A quadcopter under 250 g needs a propeller that lifts when it turns clockwise, seen from above. Pilots change it on the field without tools. Heights are in mm above the motor's flat crown, which is 8.6 across.
- Shaft end: 1.5 across, up to 5.7, with a round groove of radius 0.5, 0.3 deep, centred at 1.0.
- The crown has two plain 1.6 holes, 2.6 deep, opposite each other at radius 2.5.
- Speed 42,000 rpm, peak torque 0.02 N m, peak thrust 3.2 N. The motor gets warm.
- It must pull off by hand, yet never fly off.
- Stay within 33 of the axis; beyond radius 25, stay under 6, where an antenna passes.
- The moulds do not reliably fill walls under 0.7.
- 20,000 a year.

Snap fit and thin blades both point to unfilled nylon: PA6 springs and flows well. It is injection moulded in one piece.

Three blades make a 61 mm disc with 41 mm pitch, so at 700 turns a second it would advance at 29 m/s if it did not slip. The blade section is built on a 0.7 mm wall with a rounded nose. Only the last 0.4 to 1.2 mm thins to a 0.2 mm trailing edge, so the mould still fills.

The 9.2 mm hub is cored out to walls of 1.1 mm. Inside stands a 3 mm collet, slit into two jaws, whose 0.24 mm barbs catch in the shaft's groove. The barbs' backs slope, so a hand can pull the propeller off. I estimate a hold of 15 N, and 8.5 N warm, against 3.2 N of thrust; this needs testing.

Two 1.5 mm dogs, 1.8 mm long, take the torque at 4 N each, which spares the collet.

The model, in CadQuery:

```python
"""Propeller CW. Heights count from the motor's foot; its crown lies at CROWN_Z."""

import cadquery as cq
from math import atan, cos, degrees, pi, radians, sin, sqrt

SIDES = (1, -1)
CROWN_Z = 15.6
PROP_PCD = 5
CATCH_Z = 16.6
HUB_D = 9.2
HUB_TOP = 22.6
HUB_EDGE = 0.5
HUB_WALL, HUB_BORE, DOG_D, DOG_L = 1.1, 1.48, 1.5, 1.8
COLLET_D, COLLET_SLIT, COLLET_Z, SLIT_L = 3, 0.8, 15.9, 4  # two sprung jaws, short enough to hold the thrust when the nylon is damp and warm
BARB, BARB_LAND, BARB_BACK = 0.24, 0.22, 0.1  # the barb's back is as steep as the groove's rim, and still lets a hand pull the propeller off
BLADES, PROP_PITCH, CAMBER, BLADE_STEEPEST = 3, 41, 0.05, 36
NOSE_L, TRAILING_EDGE = 0.45, 0.2
BLADE_LEAST = 0.7  # the least wall that the mould reliably fills; the section runs out only in its tail, which is longest near the tip
BLADE = [(3.7, 4.2, 1.3, 0.4, 0, 18.7), (8, 6.6, 1.05, 0.4, 0.3, 18.7), (13, 8.6, 0.85, 0.4, 0.5, 18.6), (19, 8.6, 0.8, 0.5, 0.3, 18.3),
         (25, 7, 0.75, 1.2, -0.3, 18), (28.5, 5.2, 0.7, 1.2, -0.7, 17.9), (30.3, 3.2, 0.7, 1, -1, 17.9)]


def at_z(z):
    return cq.Workplane("XY", origin=(0, 0, z))


def turned(points):
    """A round piece about the z axis, from the (radius, z) points of its half section."""
    return cq.Workplane("XZ").polyline(points).close().revolve(360, (0, 0, 0), (0, 1, 0))


DOGS = [(s * PROP_PCD / 2, 0) for s in SIDES]


def blade_point(row, hand, s, rise=0):
    """The point (y, z) that lies the share s of the chord behind the leading edge, and so far off the camber line."""
    r, chord, *_, sweep, height = row
    angle = radians(min(degrees(atan(PROP_PITCH / (2 * pi * r))), BLADE_STEEPEST))
    along, lift = chord * (0.5 - s), 4 * CAMBER * chord * s * (1 - s)
    return hand * (sweep + along * cos(angle)), height + along * sin(angle) + lift + rise / cos(angle)


def aerofoil(row, hand):
    """A NACA four-digit section on the least wall, with an elliptical nose and a parabolic tail: from the trailing edge over the upper side, and back below."""
    chord, thick, tail = row[1:4]
    front, rear = [share * NOSE_L for share in (0.1, 0.4, 0.9, 1.7)], [chord - share * tail for share in (1.8, 1, 0.5, 0)]
    side = []
    for x in front + [front[-1] + share * (rear[0] - front[-1]) for share in (0.25, 0.5, 0.75)] + rear:
        s = x / chord
        naca = 2.969 * sqrt(s) - 1.26 * s - 3.516 * s**2 + 2.843 * s**3 - 1.036 * s**4
        wall = BLADE_LEAST * sqrt(1 - max(1 - x / NOSE_L, 0)**2) - (BLADE_LEAST - TRAILING_EDGE) * max(1 - (chord - x) / tail, 0)**2
        side.append((s, wall + (thick - BLADE_LEAST) * naca))
    return [blade_point(row, hand, s, t / 2) for s, t in [*side[::-1], (0, 0), *[(s, -t) for s, t in side]]]


def hub_room():
    """The hub is cored out from below, round a slit collet whose barbs catch in the shaft's groove, and two ribs that carry the dogs."""
    roof, root, wall, collet, bore = HUB_TOP - HUB_WALL, COLLET_Z + SLIT_L, HUB_D / 2 - HUB_WALL, COLLET_D / 2, HUB_BORE / 2
    room = turned([(0, CROWN_Z), (wall + 0.05, CROWN_Z), (wall - 0.05, roof), (collet + 0.06, roof), (collet, COLLET_Z), (bore + 0.2, COLLET_Z),
                   (bore - BARB, CATCH_Z - 0.05), (bore - BARB, CATCH_Z + BARB_LAND), (bore, CATCH_Z + BARB_LAND + BARB_BACK),
                   (bore, roof), (0, roof)])
    slit = at_z(CROWN_Z).rect(COLLET_D + 0.3, COLLET_SLIT + 0.05).extrude(root - CROWN_Z, taper=0.5)
    ribs = (at_z(CROWN_Z).pushPoints([(s * (PROP_PCD + 2) / 2, 0) for s in SIDES])
            .slot2D(2 + DOG_D, DOG_D).extrude(roof - CROWN_Z))
    # above the slit the ribs run into the collet
    webs = (at_z(root).pushPoints([(s * (PROP_PCD - DOG_D) / 2, 0) for s in SIDES])
            .rect(DOG_D, DOG_D).extrude(roof - root))
    return room.union(slit).cut(ribs).cut(webs)


hand = -1

sections = [cq.Workplane("YZ", origin=(row[0], 0, 0)).spline(aerofoil(row, hand)).close().val() for row in BLADE]
blade = cq.Workplane(obj=cq.Solid.makeLoft(sections))

prop = (
    turned([(0, CROWN_Z), (HUB_D / 2 + 0.04, CROWN_Z), (HUB_D / 2 - 0.04, HUB_TOP), (0, HUB_TOP)])
    .faces(">Z").edges().fillet(HUB_EDGE)
)
for i in range(BLADES):
    prop = prop.union(blade.rotate((0, 0, 0), (0, 0, 1), i * 360 / BLADES))
prop = (
    prop.cut(hub_room())
    .union(at_z(CROWN_Z).pushPoints(DOGS).circle(DOG_D / 2).extrude(-DOG_L))
    .faces("<Z").edges().chamfer(0.3)
)

result = prop
```
